- Carries a suction duct along the top of a robot's forearm.
- Datum: the beam's rear end, measured along it.
- Below: two brackets, centred at 105 and 345 mm, each with an upright M10 thread through 10 mm of steel.
- Above: two duct clips at 50 and 440 mm. Each stands on a 24 mm shank with an M12 stud that enters 15 mm, and holds the duct's axis 142 mm above the beam.
- Load: about 8 kg of ducts, clips and hoses, plus up to 300 N of hose pull in any direction.
- It swings with the arm all day, so the studs must not work loose.
- Dry hall; 300 a year.

The studs settle the section. Each needs a deep thread straight down from the top, and each bracket screw needs a solid column to clamp. A hollow section would need an insert or a sleeve at each of the four places, so I use solid 50 × 50 mm aluminium bar, sawn to 500 mm. It weighs 3.4 kg.

The M12 holes are drilled 25 mm deep, with 17 mm of full thread, 2 mm more than the studs enter. The other 8 mm take the tap's lead, which is two or three pitches, or up to 5.3 mm. A hole only 17 mm deep would leave it 2 mm, little over one pitch, and the studs would jam before they are home. The two 11 mm holes run right through, and M10 screws from above pull the bar onto its brackets. Each clip must stop square to the duct, yet its shank must bear hard on the bar. A pull of 300 N across the duct, 142 mm up, gives 43 N m. Shared by two studs that aren't tight, that is about 230 MPa in their thread roots, back and forth, and they would crack. So shims under each shank, 0.9 mm (half a turn) at most, must let it come tight, at 40 N m, just as the clip stands square. That clamps it with about 17 kN, and the shank would lift only at about 60 N m. The studs go in with thread lock, and the duct, once clamped in both clips, keeps them from turning.

The bar's own strength is no issue. A pull of 300 N along the duct, 167 mm above the beam's middle, gives 50 N m. At the section weakened by the screw hole that is about 3 MPa.

The bar reaches 50 mm past one clip and 60 mm past the other. The holes are drilled in a jig, and the bar is painted.

The part in CadQuery (millimetres):

```python
"""Duct beam. It stands on its rear end, at z = 0, and its top looks toward +x."""

import cadquery as cq

CLEARANCE = {3: 3.4, 4: 4.5, 5: 5.5, 6: 6.6, 8: 9, 10: 11, 12: 13.5, 16: 17.5, 20: 22, 24: 25}

SHELF_BRACKETS = (60, 300)
CLIP_STUD = 12
STUD_LENGTH = 15
STUD_DRILL = (10.2, 25)  # diameter and depth: the tap's lead needs room below the full thread
DUCT_BEAM = (50, 50, 500)
TOP_CLIPS = (50, 440)
BEAM_START = -45

top = DUCT_BEAM[0] / 2
drill_d, drill_depth = STUD_DRILL

pointed = (
    cq.Workplane("XY")
    .polyline([
        (top, 0),
        (top, drill_d / 2),
        (top - drill_depth, drill_d / 2),
        (top - drill_depth - 0.3 * drill_d, 0),
    ])
    .close()
    .revolve(360, (0, 0), (1, 0))
)

result = (
    cq.Workplane("XY")
    .box(*DUCT_BEAM, centered=(True, True, False))
    .copyWorkplane(cq.Workplane("YZ", origin=(top, 0, 0)))
    .pushPoints([(0, z) for z in TOP_CLIPS])
    .hole(CLIP_STUD, STUD_LENGTH + 2)
    .copyWorkplane(cq.Workplane("YZ", origin=(top, 0, 0)))
    .pushPoints([(0, x - BEAM_START) for x in SHELF_BRACKETS])
    .hole(CLEARANCE[10])
)
for z in TOP_CLIPS:
    result = result.cut(pointed.translate((0, 0, z)))
```
